This is the outer arm of a palletizing robot: it pivots at the elbow, carries 232 kg of wrist and load at its nose and is driven by a link at its tail. Lengths run forward from the elbow axis and widths to the right of the nose's middle. An elbow shaft bolts on at width 75 with a 196 mm flange, a 100 mm pilot and twelve M12 screws on a 164 mm circle; the tail pivot is at −400, width −15, with a 40 × 90 × 38 mm bearing in a 66 mm fork slot, where the link pulls up to 89 kN at 20° to the arm; the nose pivot is at 1,350, with two 50 × 80 × 20 mm taper bearings and seals in a 140 mm fork. Cables enter through the shaft and must leave near the nose. The yearly need is 600, for dusty halls.

The arm is a long hollow beam with three pivots, which is a job for a cored sand casting. Ductile iron takes the tail's pull and shocks.

The link's pull bends the arm by 30.6 kN × 0.4 m = 12.2 kN m at the elbow, so the body is deepest there, about 310 mm, and tapers to 124 mm at the nose. Walls are 15 mm. The tail neck is the narrow place, because the fork leaves little width. Treated as a box, it sees about 30 MPa.

The tail eye is 60 mm wide and the nose 130, so each has 3 to 5 mm of air beside its fork. Both nose seats are bored 30 mm deep, for bearing and seal, with room for grease between them.

A 150 mm opening opposite the shaft holds the core in the mould and later lets a fitter reach the cables. Windows in the sides support the core further out, and one of them lets the cables leave.

The model, in CadQuery:

```python
"""Upper arm, lying on its side: X runs forward from the elbow axis, Y up, and Z, called w, to the right from the nose's middle."""

import math
import cadquery as cq

UPPER_ARM = 1350
CRANK = 400
DRAFT, STOCK, LEAD_IN = 1.5, 4, 1
N7 = 0.03
PITCH = {3: 0.5, 4: 0.7, 5: 0.8, 6: 1, 8: 1.25, 10: 1.5, 12: 1.75, 16: 2, 20: 2.5, 24: 3}


class Ring:
    def __init__(self, bore, outer, width):
        self.bore, self.outer, self.width = bore, outer, width


WRIST_BEARING = Ring(50, 80, 20)
TAIL_BEARING, TAIL_CLIP = Ring(40, 90, 38), Ring(81, 93.5, 3)  # self-aligning, so that the drive loop doesn't bind
SEAT_STOCK = 9  # a side, in a roller bearing's seat as cast


def section(x, y0, y1, z0, z1, n, mid, slope):
    """The outline across X at x: y0 to y1 wide at height mid, z0 to z1 high; n 2 is an ellipse, 6 nearly square."""
    y, half, edges = (y0 + y1) / 2, (y1 - y0) / 2, []
    for high in (z1 - mid, z0 - mid):
        lean = min(slope * abs(high), 0.6 * half)
        turns = [k * math.pi / 400 for k in range(401)]
        rise = [abs(math.sin(t)) ** (2 / n) if 0 < k < 400 else 0 for k, t in enumerate(turns)]
        fine = [cq.Vector(x, y + (half - lean * r) * math.copysign(abs(math.cos(t)) ** (2 / n), math.cos(t)), mid + high * r) for t, r in zip(turns, rise)]
        run = [0]
        for a, b in zip(fine, fine[1:]):
            run.append(run[-1] + (b - a).Length)
        points = [fine[0]]
        for k in range(1, 12):
            s = run[-1] * k / 12
            i = sum(r <= s for r in run) - 1
            points.append(fine[i] + (fine[i + 1] - fine[i]) * ((s - run[i]) / (run[i + 1] - run[i])))
        points.append(fine[-1])
        ways = [cq.Vector(0, -lean, way * high).normalized() * (run[-1] / 12) for way in (1, -1)]
        edges.append(cq.Edge.makeSpline(points, tangents=ways, parameters=list(range(13)), scale=False))
    return cq.Wire.assembleEdges(edges)


def even(rows):
    """Rows at even steps, on curves that pass through the given ones and never overshoot them."""
    steps = [math.hypot(b[0] - a[0], max(abs(v - u) for u, v in zip(a[1:5], b[1:5]))) for a, b in zip(rows, rows[1:])]
    rates = [[(v - u) / h for u, v in zip(a, b)] for a, b, h in zip(rows, rows[1:], steps)]
    slopes = [rates[0], *([2 * p * q / (p + q) if p * q > 0 else 0 for p, q in zip(a, b)] for a, b in zip(rates, rates[1:])), rates[-1]]
    out, count = [], min(round(sum(steps) / 28), 40)
    for i in range(count):
        s, k = i * sum(steps) / (count - 1), 0
        while k < len(steps) - 1 and s > steps[k]:
            s, k = s - steps[k], k + 1
        t, h = s / steps[k], steps[k]
        out.append([(1 + 2 * t) * (1 - t) ** 2 * a + t * (1 - t) ** 2 * h * p + t * t * (3 - 2 * t) * b + t * t * (t - 1) * h * q
                    for a, b, p, q in zip(rows[k], rows[k + 1], slopes[k], slopes[k + 1])])
    return out


def body(rows, mid=0, wall=0):
    """A smooth drafted solid along X through rows (x, y0, y1, z0, z1, n), parted at z = mid. With wall: the room inside."""
    rows = even(rows)
    near = [(rows[max(k - 1, 0)], rows[min(k + 1, len(rows) - 1)]) for k in range(len(rows))]
    steep = [[math.hypot(1, (b[i] - a[i]) / (b[0] - a[0])) for i in range(5)] for a, b in near]
    rows = [(r[0], *(r[i] + wall * s[i] * (1 if i % 2 else -1) for i in range(1, 5)), r[5]) for r, s in zip(rows, steep)]
    sections = [section(*r, mid, math.tan(math.radians(DRAFT)) * min(max(s[1:3]), 4)) for r, s in zip(rows, steep)]
    return cq.Workplane(obj=cq.Solid.makeLoft(sections))


def polar(r, angle, about=(0, 0)):
    return (about[0] + r * math.cos(math.radians(angle)), about[1] + r * math.sin(math.radians(angle)))


def circle_of(pcd, count, first=0, about=(0, 0)):
    return [polar(pcd / 2, first + 360 * k / count, about) for k in range(count)]


def belt(discs):
    """The outline of a belt laid anticlockwise round discs (x, y, r)."""
    lines = []
    for (x0, y0, r0), (x1, y1, r1) in zip(discs, [*discs[1:], discs[0]]):
        out = math.degrees(math.atan2(y1 - y0, x1 - x0) - math.acos((r0 - r1) / math.hypot(x1 - x0, y1 - y0)))
        lines.append((polar(r0, out, (x0, y0)), polar(r1, out, (x1, y1))))
    outline = cq.Workplane("XY").moveTo(*lines[0][0])
    for (_, b), (c, _) in zip(lines, [*lines[1:], lines[0]]):
        outline = outline.lineTo(*b).tangentArcPoint(c, relative=False)
    return outline.close()


def slab(discs, z0, z1, parting=None, edge=0):
    """A cast plate from z0 to z1 with the belt's outline at the parting, drafted away from it, its rims rounded."""
    parting = z0 if parting is None else parting
    plate = cq.Workplane("XY")
    for z in (z0, z1):
        if z == parting:
            continue
        if len(discs) > 1:
            outline = belt(discs)
        else:
            x, y, r = discs[0]
            outline = cq.Workplane("XY").center(x, y).circle(r)
        half = outline.extrude(abs(z - parting), taper=DRAFT)
        if edge:
            half = half.faces(">Z").edges().fillet(edge)
        if z < parting:
            half = half.mirror("XY")
        plate = plate.union(half.translate((0, 0, parting)))
    return plate


def cast_hole(discs, half, parting=0):
    """A hole that the two halves of the mould form: it is narrowest at the parting."""
    wide = [(x, y, r + half * math.tan(math.radians(DRAFT))) for x, y, r in discs]
    return slab(wide, parting, parting + half, parting + half).union(slab(wide, parting - half, parting))


def stepped(steps):
    """The wall of a hole with steps (d, depth), from its mouth down, as points (d, z)."""
    tops = [0, *(deep for _, deep in steps)]
    return [p for (d, deep), top in zip(steps, tops) for p in ((d, -top), (d, -deep))]


class Pad:
    """A faced circle, or a ring round a spigot."""

    def __init__(self, way, at, d, high=12, island=0):
        self.way, self.at = way, at
        self.edge = [(island, high), (d, high), (d, 0), (island, 0)]


class Seat:
    """A bearing's seat or a pilot with a lead-in: steps (d, depth); groove (d, from, to)."""

    def __init__(self, way, at, steps, groove=None):
        self.way, self.at = way, at
        if groove:
            steps = [(steps[0][0], groove[1]), (groove[0], groove[2]), *steps]
        wall = stepped(steps)
        wall[:1] = [(steps[0][0] + 2 * LEAD_IN, 0), (steps[0][0], -LEAD_IN)]
        self.edge = [(0, 0), *wall, (0, -steps[-1][1])]


class Taps:
    """Tapped holes, drilled on to the core diameter below the thread."""

    def __init__(self, way, at, d, depth, drilled=None):
        self.way, self.at = way, at
        pitch = PITCH[d]
        drilled = drilled or depth + 3 * pitch
        steps = [(d, depth)] + [(d - pitch, drilled)] * (drilled > depth)
        self.edge = [(0, 0), *stepped(steps), (0, -steps[-1][1])]


WAYS = {"+X": (1, 0, 0), "+Z": (0, 0, 1), "-Z": (0, 0, -1)}
ORIGIN = [(0, 0)]


def on(way, level, points=ORIGIN):
    """Points on the face that looks along way; each is given by its two other coordinates, in the order x, y, z."""
    k = "XYZ".index(way[1])
    return way, [(*p[:k], level, *p[k:]) for p in points]


def machine(part, cuts):
    """Cuts the features, one after the other, from the part."""
    for cut in cuts.values():
        tool = cq.Workplane("XZ").polyline([(d / 2, z) for d, z in cut.edge]).close().revolve(360, (0, 0, 0), (0, 1, 0)).val()
        places = [cq.Plane(origin=p, normal=WAYS[cut.way]).location for p in cut.at]
        part = part.cut(cq.Workplane("XY").newObject([tool.moved(place) for place in places]))
    return part


def cored(bearing):
    """Radius of a bearing's seat as cast."""
    return bearing.outer / 2 - SEAT_STOCK


def rod_seat(half, points, bearing, clip, w=0):
    """Seat of a sealed roller bearing in the middle of an eye, with a DIN 472 groove."""
    top = half - bearing.width / 2
    steps = [(bearing.outer - N7, top + bearing.width), (bearing.outer - 10, 2 * half)]
    return Seat(*on("+Z", w + half, points), steps, (clip.outer, top - clip.width - 0.1, top))


def grease_way(way, at, depth):
    """Thread of a nipple, drilled on into the room between two taper roller bearings"""
    return Taps(way, [at], 6, 8, depth)


POST_D = 26
LINK_W = -15
EYE = 30
CRANK_PIN = (-CRANK, 0)
UPPER_ROWS = [  # along, bottom, top, left w, right w, fullness
    (-CRANK, -46, 48, -41, 11, 4), (-310, -64, 100, -43, 13, 4), (-225, -80, 146, -48, 16, 4), (-135, -98, 188, -104, 58, 4),
    (-40, -104, 208, -122, 70, 4.5), (60, -96, 208, -118, 70, 4.5), (200, -56, 188, -98, 70, 5), (450, -30, 152, -76, 70, 5),
    (800, -22, 124, -68, 68, 5), (1150, -24, 104, -62, 62, 5), (1270, -42, 94, -60, 60, 5), (UPPER_ARM, -52, 56, -58, 58, 5)]
UPPER_WALL, SHAFT_FACE, SHAFT_PILOT, SHAFT_BOLTS = 15, 75, 100, circle_of(164, 12, 15)
SHAFT_FLANGE, TAIL_R = 196, 61
NOSE, NOSE_W, NOSE_R = [(UPPER_ARM, 0)], 65, 62
NOSE_SEAT = [(WRIST_BEARING.outer - N7, 10 + WRIST_BEARING.width)]
HATCH_AT, HATCH_W, HATCH_R, HATCH_BORE = (-62, 32), -172, 112, 150
HATCH_SCREWS = circle_of(176, 6)
UPPER_BOSSES = [(410, 66, -86), (1160, 40, -70)]  # for the user's equipment
UPPER_CLAMP, UPPER_EARTH, UPPER_POSTS = (1085, 72, 60), (1200, 22, 58), [(165, 68, -15), (900, 30, 5)]
UPPER_ARM_CUTS = {
    "shaft face": Pad(*on("+Z", SHAFT_FACE), SHAFT_FLANGE + 14, 6),
    "shaft pilot": Seat(*on("+Z", SHAFT_FACE), [(SHAFT_PILOT, 14)]),
    "shaft bolts": Taps(*on("+Z", SHAFT_FACE, SHAFT_BOLTS), 12, 25),
    "right tail face": Pad(*on("+Z", LINK_W + EYE, [CRANK_PIN]), 2 * TAIL_R + 6, 6),
    "tail bearing": rod_seat(EYE, [CRANK_PIN], TAIL_BEARING, TAIL_CLIP, LINK_W),
    "right nose face": Pad(*on("+Z", NOSE_W, NOSE), 130, 6),
    "right nose seat": Seat(*on("+Z", NOSE_W, NOSE), [*NOSE_SEAT, (70, NOSE_W + 1)]),
    "clamp seat": Pad("+Z", [UPPER_CLAMP], 26, 8),
    "clamp screw": Taps("+Z", [UPPER_CLAMP], 6, 16, 16),
    "earth seat": Pad("+Z", [UPPER_EARTH], 44, 8),
    "earth screw": Taps("+Z", [UPPER_EARTH], 6, 16, 16),
    "nipple": grease_way("+X", (UPPER_ARM + NOSE_R, 0, LINK_W), 30),
    "front post screw": Taps("+Z", UPPER_POSTS[1:], 6, 14),
    "rear post screw": Taps("-Z", UPPER_POSTS[:1], 6, 14),
    "left tail face": Pad(*on("-Z", LINK_W - EYE, [CRANK_PIN]), 2 * TAIL_R + 6, 6),
    "left nose face": Pad(*on("-Z", -NOSE_W, NOSE), 130, 6),
    "left nose seat": Seat(*on("-Z", -NOSE_W, NOSE), [*NOSE_SEAT, (70, NOSE_W + 1)]),
    "hatch face": Pad(*on("-Z", HATCH_W, [HATCH_AT]), 2 * HATCH_R, 6, HATCH_BORE - 20),
    "hatch screws": Taps(*on("-Z", HATCH_W, [(HATCH_AT[0] + x, HATCH_AT[1] + y) for x, y in HATCH_SCREWS]), 6, 14),
}


def upper_arm_outside():
    arm = (
        body(UPPER_ROWS, LINK_W)
        .union(slab([(*CRANK_PIN, TAIL_R)], LINK_W - EYE - 3, LINK_W + EYE + 3, LINK_W, 5))
        .union(slab([(UPPER_ARM, 0, NOSE_R)], -NOSE_W - 3, NOSE_W + 3, LINK_W, 6))
        .union(slab([(0, 0, SHAFT_FLANGE / 2 + 8)], LINK_W, SHAFT_FACE + STOCK))
        .union(slab([(*HATCH_AT, HATCH_R + 4)], HATCH_W - 3, LINK_W, LINK_W, 14))
    )
    for x, y, w in UPPER_BOSSES:
        arm = arm.union(slab([(x, y, 20)], w, LINK_W, LINK_W, 3))
    return (
        arm
        .cut(cast_hole([(*CRANK_PIN, cored(TAIL_BEARING))], EYE + 4, LINK_W))
        .cut(cast_hole([(UPPER_ARM, 0, cored(WRIST_BEARING))], NOSE_W + 20, LINK_W))
    )


def upper_arm_core():
    rows = [(-305, -60, 96, -38, 10, 4), (-260, -68, 120, -36, 10, 4), (-215, -78, 146, -44, 14, 4), *UPPER_ROWS[3:11], (1305, -47, 79, -59, 59, 5)]
    core = (
        body(rows, LINK_W, UPPER_WALL)
        .cut(cq.Workplane("XY", origin=(UPPER_ARM, 0, -NOSE_W)).circle(112 / 2).extrude(2 * NOSE_W))
        .cut(slab([(0, 0, SHAFT_FLANGE / 2 + 2)], SHAFT_FACE - 38, SHAFT_FACE, SHAFT_FACE, 8))
        .union(slab([(0, 0, 46)], LINK_W, SHAFT_FACE + 50))
        .union(slab([(*HATCH_AT, HATCH_BORE / 2 + 4)], HATCH_W - 50, LINK_W, LINK_W))
        .union(slab([(105, 72, 56), (150, 62, 52)], -170, LINK_W, LINK_W))
        .union(slab([(545, 68, 42), (640, 64, 40)], -130, 120, LINK_W))
        .union(slab([(890, 46, 30), (1010, 42, 30)], LINK_W, 120))  # cable window
        .union(cq.Workplane("XZ", origin=((1215 + 1250) / 2, 150, LINK_W)).slot2D(35 + 60, 60).extrude(100))
    )
    for (x, y, w), wall in zip(UPPER_POSTS, (SHAFT_FACE, -NOSE_W)):
        core = core.cut(cq.Workplane("XY", origin=(x, y, w)).circle(POST_D / 2).extrude(wall - w))
    return core


result = machine(upper_arm_outside().cut(upper_arm_core()), UPPER_ARM_CUTS)
```
